6,000 a year are needed of this part, which carries an end wheel on the side of a pool vacuum head, in chlorinated water. Distances run outward from the outer face of the shell's clamped stack.

- Inward: the stack is 9.9 mm thick, with a smallest hole of 8.2 mm. An M8 lock nut 9.2 mm high closes it, with 5 mm free behind the nut.
- Outward: the wheel's bronze bush, 10.2 mm bore and 22.6 mm long over its flange, then a washer 10.5 x 18 x 1.6 mm.
- The wheel must turn freely with the nut fully tight, with 0.4 to 0.8 mm of end play.
- The outer end lies in a wheel recess of 19.5 mm diameter and must stay below the wheel's face, at 33.4 mm. It is held there by a socket.
- Load: 230 N across the axle at 17.4 mm.

A tight nut and a free wheel together call for a shoulder. The nut pulls the shoulder onto the stack, and the 10 mm shank beyond it is 24.8 mm long. Bush and washer take 24.2 mm of that, which leaves 0.6 mm of end play.

The M8 end is 21 mm long: 9.9 mm of stack, 9.2 mm of nut and nearly 2 mm to spare. A 13 mm hexagon, 5.3 mm high, ends at 30.1 mm, safely below the wheel's face, and takes a common socket.

The weakest place is the first thread, 2 mm inside the shoulder, with a core of about 6.5 mm. Without any help from the clamped shoulder it sees 230 × 19.4 / 26.6 = 170 MPa, which cold-worked 316 bears. That grade also suits pool water.

At this volume I cold head it from wire and roll the thread; both work-harden the steel and waste little of it. Passivating follows.

CAD program (build123d, mm):

```python
"""Axle. A shouldered bolt; z = 0 is the shoulder."""

from build123d import *

WIDTH = 533
MOUTH_X = 228
LAP_RAISE = 2
WHEEL_W = 32
RECESS_DEPTH = 11
STRIP_T = 1.5
AXLE_D, AXLE_THREAD, AXLE_HEAD, END_PLAY = 10, (8, 21), (13, 5.3), 0.4  # across flats and height of the head
M8_WASHER = (8.4, 16, 1.6)
M10_WASHER = (10.5, 18, 1.6)
STRIP_X = MOUTH_X + LAP_RAISE
SHOULDER_X = STRIP_X + STRIP_T + M8_WASHER[2]
WHEEL_X = WIDTH / 2 - WHEEL_W
BUSH_L = WHEEL_W - RECESS_DEPTH + END_PLAY
AXLE_SHANK = WHEEL_X + BUSH_L + END_PLAY + M10_WASHER[2] - SHOULDER_X
BASE = (Align.CENTER, Align.CENTER, Align.MIN)
HANG = (Align.CENTER, Align.CENTER, Align.MAX)


def turned(outline):
    """A round body about z through an outline of (radius, z) corners; a third number rounds that corner."""
    face = Face(Wire.make_polygon([(r, 0, z) for r, z, *_ in outline]))
    for r, z, rounding in (corner for corner in outline if len(corner) == 3):
        face = face.fillet_2d(rounding, face.vertices().sort_by_distance((r, 0, z))[:1])
    return Solid.revolve(face, 360, Axis.Z)


def hexagon(flats, high, both_ends=True):
    r, corner, edge = flats / 2, 0.58 * flats, 0.06 * flats
    with BuildPart() as part:
        with BuildSketch():
            RegularPolygon(r, 6, major_radius=False)
        extrude(amount=high)
        foot = [(r - 0.05, 0), (corner, edge)] if both_ends else [(corner, 0)]
        add(turned([(0, 0), *foot, (corner, high - edge), (r - 0.05, high), (0, high)]), mode=Mode.INTERSECT)
    return part.part


(thread_d, thread_l), (flats, head_h) = AXLE_THREAD, AXLE_HEAD
with BuildPart() as part:
    Cylinder(thread_d / 2, thread_l, align=HANG)
    chamfer(part.edges().sort_by(Axis.Z)[0], 0.8)
    Cylinder(AXLE_D / 2, AXLE_SHANK, align=BASE)
    add(hexagon(flats, head_h, False).moved(Pos(0, 0, AXLE_SHANK)))

result = part.part
```
